- Prevents a three-phase plug-in unit from going onto its busway duct the wrong way round. The duct has a fixed strip along one side only; this part must pass on the free side and hit the strip on the other.
- Datum: x from the unit's centreline, y back from its front, z up from the top of the guide rail's foot.
- Duct: face at y 196, sides at x ±89. The unit's contacts reach y 228 and must still be well short of the duct when the strip is met.
- Rail: two screws with 8 mm heads at x -85 and -71, y 165, z 0. A third, M4, at x -88, y 190, stands on a spacer that ends at z 31.7.
- A clamp fills the space behind y 196 up to z 31.7, from x -155 to -75 as it slides.
- The handle turns about x -20, y 85. Its lever sweeps over this place from z 50.8 up, as far as 104 mm from that axis. At ON the rear edge of its plate, z 22 to 25, passes x -54, y 140 and ends at x -39, y 165.
- Wrong fitting: take the push as the unit's weight, 102 N, along y.
- Indoors; 2,000 a year.

The part is a finger that reaches far ahead of the contacts. It ends at y 283, some 54 mm beyond the longest contact, so a wrongly turned unit is stopped early. On the free side it passes 10 mm from the duct.

The finger stands on edge, 13 mm high and 1.9 mm thick, and starts nearly 5 mm above the clamp. Its free length is 88 mm. It would buckle at π² x 210,000 x 7.4 / (4 x 88²) = about 500 N, five times the expected push.

A foot under the two rail screws, a riser and a shelf carry it. The riser stands 6 mm clear of the handle's plate at ON, and the lever passes 17 mm above the shelf. The lever comes closest at the lip on the finger's root: its tip passes 2 mm short of the lip's corner and 1.3 mm higher. The third screw holds the shelf close to the finger's root. Two 8.5 mm holes in the shelf let the lower screws and their driver through. The shelf ends at y 195, 1 mm before the duct and the clamp.

All this comes from one S355 blank, laser-cut, bent and zinc plated.

The part in FreeCAD (millimetres):

```python
"""Guide bracket. Its finger passes the duct on one side only, which keeps the phase order."""

import math

import FreeCAD as App
import Part
from FreeCAD import Vector

BRACKET = 1.9
PLATE = 2.28
CLEAR_4 = 4.5
RAIL_HEIGHT = 28
RAIL_BACK = 196
RAIL_SCREWS = [(x, 165) for x in (-85, -71, 71, 85)]
SHELF_SCREW, SHELF_SPACER = (-88, 190), 6


def outline(*corners):
    """A closed outline with square corners; a corner is (x, y), or (x, y, radius)."""
    points = [Vector(c[0], c[1], 0) for c in corners]
    radii = [c[2] if len(c) == 3 else 0 for c in corners]
    edges = []
    for i, (point, radius) in enumerate(zip(points, radii)):
        following = (i + 1) % len(points)
        back_way = (points[i - 1] - point).normalize()
        on_way = (points[following] - point).normalize()
        end = point + on_way * radius
        if radius:
            middle = point + (back_way + on_way) * (radius * (1 - math.sqrt(0.5)))
            edges.append(Part.Arc(point + back_way * radius, middle, end).toShape())
        edges.append(Part.LineSegment(end, points[following] - on_way * radii[following]).toShape())
    return Part.Face(Part.Wire(edges))


def fold(y, path, t, length, radius):
    """Bent sheet from y on: path is its middle line in x and z, radius the inside one."""
    radii = [0] + [radius] * (len(path) - 2) + [0]
    corners = []
    for way in (1, -1):  # out along one face, back along the other
        points = [Vector(p[0], p[1], 0) for p in path[::way]]
        normals = [(b - a).normalize().cross(Vector(0, 0, 1)) for a, b in zip(points, points[1:])]
        for point, a, b, r in zip(points, normals[:1] + normals, normals + normals[-1:], radii):
            p = point + (a + b) * (t / 2 / (1 + a.dot(b)))
            corners.append((p.x, p.y, r + t * (a.cross(b).z > 0)) if r else (p.x, p.y))
    face = outline(*corners)
    face.Placement = App.Placement(Vector(0, y, 0), App.Rotation(Vector(1, 0, 0), 90))
    return face.extrude(Vector(0, length, 0))


front, riser, finger, top = 158, -52, -100, 49.5
back = RAIL_BACK - 1  # the shelf ends before the duct
mid, radius, bend = BRACKET / 2, 1.5 * BRACKET, 2 * BRACKET
shelf = RAIL_HEIGHT + SHELF_SPACER - PLATE + mid

foot = fold(front, [(-95, mid), (riser, mid), (riser, shelf), (riser - 20, shelf)], BRACKET, 16, radius)
side = fold(front + 7, [(riser - 20, shelf), (finger, shelf), (finger, top - mid - bend)], BRACKET, back - front - 7, radius)
lip = fold(front + 7, [(finger, top - 8), (finger, top - mid), (finger + 10, top - mid)], BRACKET, 14, radius)

shelf_face = outline((riser - bend, front), (riser - bend, back, 3), (finger + 8, back), (finger + 8, front, 3))
shelf_face.Placement = App.Placement(Vector(0, 0, shelf - mid), App.Rotation())
shelf_plate = shelf_face.extrude(Vector(0, 0, BRACKET))

# x and y of this outline become y and z
finger_face = outline((front + 23, shelf + bend), (front + 23, top), (283, top, 2), (283, shelf + bend, 2))
finger_face.Placement = App.Placement(Vector(finger - mid, 0, 0), App.Rotation(Vector(1, 1, 1), 120))
finger_plate = finger_face.extrude(Vector(BRACKET, 0, 0))

bracket = foot.multiFuse([side, lip, shelf_plate, finger_plate])

holes = [Part.makeCylinder(CLEAR_4 / 2, top + 2, Vector(x, y, -1)) for x, y in RAIL_SCREWS[:2] + [SHELF_SCREW]]
for x, y in RAIL_SCREWS[:2]:  # lets the screws and their driver through
    holes.append(Part.makeCylinder(8.5 / 2, 2 * BRACKET, Vector(x, y, shelf - BRACKET)))
for hole in holes:
    bracket = bracket.cut(hole)

result = bracket.removeSplitter()
Part.show(result)
```
